- The wheel body of a small classroom robot, between a metal hub and a rubber tyre.
- Datum: the hub's outer end face, on the axle line; outward is positive.
- Hub: a hexagon 12 mm across flats, 6 mm long, ending at 0. An M4 button screw, 10 mm long, goes in from outside; the hub has 12 mm of thread.
- Tyre: sits on a radius of 33.5 mm from -14.5 to +14.5 mm. Its two beads are 2.2 mm wide, with outer faces at ±13.2 mm and a free inner radius of 30.8 mm. They need a seat that stretches them by 1.2 mm.
- Nothing may reach further in than -24 mm, where the heads of the motor's screws turn up, or further out than +33 mm.
- Torque 0.2 N m; 16 N up from the floor on a bump; knocks against furniture.
- 1,000 a year.

Hexagon, spokes and bead grooves in one piece call for moulding, and ABS takes knocks well. The beads sit in grooves of 32 mm radius, 2.2 mm wide, which two slides form. Between them the barrel is about 1.8 mm thick.

The socket is 12.2 mm across flats and 5 mm deep, so the 6 mm hexagon fills it. A 2 mm web closes it, and the 10 mm screw reaches 8 mm into the hub. Its head lies inside a cup 25 mm across.

Twelve blades, 2.4 mm thick at the root, join cup and barrel. The torque loads each with 0.2 / 0.0125 / 12 = 1.3 N, so they are sized for knocks. They arch to +20 mm, 5.5 mm past the barrel's edge, and will meet furniture first. The walls along the pull have 0.7 degrees of draft, except in the short screw hole. The socket's inside corners are sharp, and I would watch them for cracks.

The part in CadQuery (millimetres):

```python
"""Rim. z points outward from its inner edge; the datum, the hub's outer end face, lies at z = 14.5."""

import math
import cadquery as cq

RIM_W, RIM_R, BED_R, BARREL_R, LIP_R = 29, 33.5, 32, 30.2, 31.8
FLANGE = 1.3
BEAD = 2.2
BLADES = 12
BLADE_T = 2.4
BLADE_RISE = 6
CUP_R, CUP_WALL, WEB_Z, WEB_T = 12.5, 1.8, 14.5, 2
SOCKET_AF, SOCKET_DEPTH, SOCKET_R = 12.2, 5, 8.6  # 12 mm model car wheel hexagon
WHEEL_HOLE = 4.3
DRAFT = 0.7

lean = math.tan(math.radians(DRAFT))
flare_z, floor_z, cup_z = RIM_W - 1.5, WEB_Z + WEB_T, RIM_W - 0.5

inner, outer = (CUP_R - 0.8, cup_z - 0.4), (BED_R - 0.3, RIM_W - 1.2)
envelope = (
    cq.Workplane("XZ")
    .moveTo(*inner)
    .lineTo(inner[0], WEB_Z)
    .lineTo(outer[0], WEB_Z)
    .lineTo(*outer)
    .threePointArc(((CUP_R + BED_R) / 2, cup_z + BLADE_RISE), inner)
    .close()
    .revolve(360, (0, 0, 0), (0, 1, 0))
)
blades = (
    cq.Workplane("XY", origin=(0, 0, WEB_Z))
    .polarArray((CUP_R + BED_R) / 2, 0, 360, BLADES)
    .rect(BED_R - CUP_R + 3, BLADE_T)
    .extrude(RIM_W + BLADE_RISE - WEB_Z, taper=DRAFT)
    .intersect(envelope)
)

# barrel, with a groove for each bead
bed = [(RIM_R, 0), (RIM_R, FLANGE), (BED_R, FLANGE), (BED_R, FLANGE + BEAD), (RIM_R, FLANGE + BEAD), (RIM_R, 2 * FLANGE + BEAD), (BED_R, 2 * FLANGE + BEAD + 0.5)]
bore = [(LIP_R, RIM_W), (BARREL_R + lean * (flare_z - WEB_Z), flare_z), (BARREL_R, WEB_Z), (BARREL_R + lean * WEB_Z, 0)]
barrel = (
    cq.Workplane("XZ")
    .polyline(bed + [(r, RIM_W - z) for r, z in reversed(bed)] + bore)
    .close()
    .revolve(360, (0, 0, 0), (0, 1, 0))
)

# cup and socket boss
boss_z, rise = WEB_Z - SOCKET_DEPTH, lean * (cup_z - WEB_Z)
cup = (
    cq.Workplane("XZ")
    .polyline([
        (0, boss_z), (SOCKET_R - lean * SOCKET_DEPTH, boss_z), (SOCKET_R, WEB_Z), (CUP_R, WEB_Z), (CUP_R - rise, cup_z),
        (CUP_R - CUP_WALL + rise, cup_z), (CUP_R - CUP_WALL, floor_z), (0, floor_z),
    ])
    .close()
    .revolve(360, (0, 0, 0), (0, 1, 0))
    .edges()
    .filter(lambda e: e.geomType() == "CIRCLE" and any(abs(e.radius() - r) < 0.01 for r in (CUP_R - CUP_WALL, SOCKET_R)))
    .fillet(0.6)
)

socket = (
    cq.Workplane("XY", origin=(0, 0, WEB_Z))
    .polygon(6, SOCKET_AF / math.cos(math.pi / 6))
    .workplane(offset=-SOCKET_DEPTH)
    .polygon(6, (SOCKET_AF + 2 * lean * SOCKET_DEPTH) / math.cos(math.pi / 6))
    .loft(combine=False)
)

result = (
    barrel.union(cup)
    .union(blades)
    .cut(socket)
    .edges()
    .filter(lambda e: e.geomType() != "CIRCLE" and abs(e.Center().z - boss_z) < 0.01)
    .chamfer(0.4)
    .cut(cq.Workplane("XY").circle(WHEEL_HOLE / 2).extrude(RIM_W))
)
```
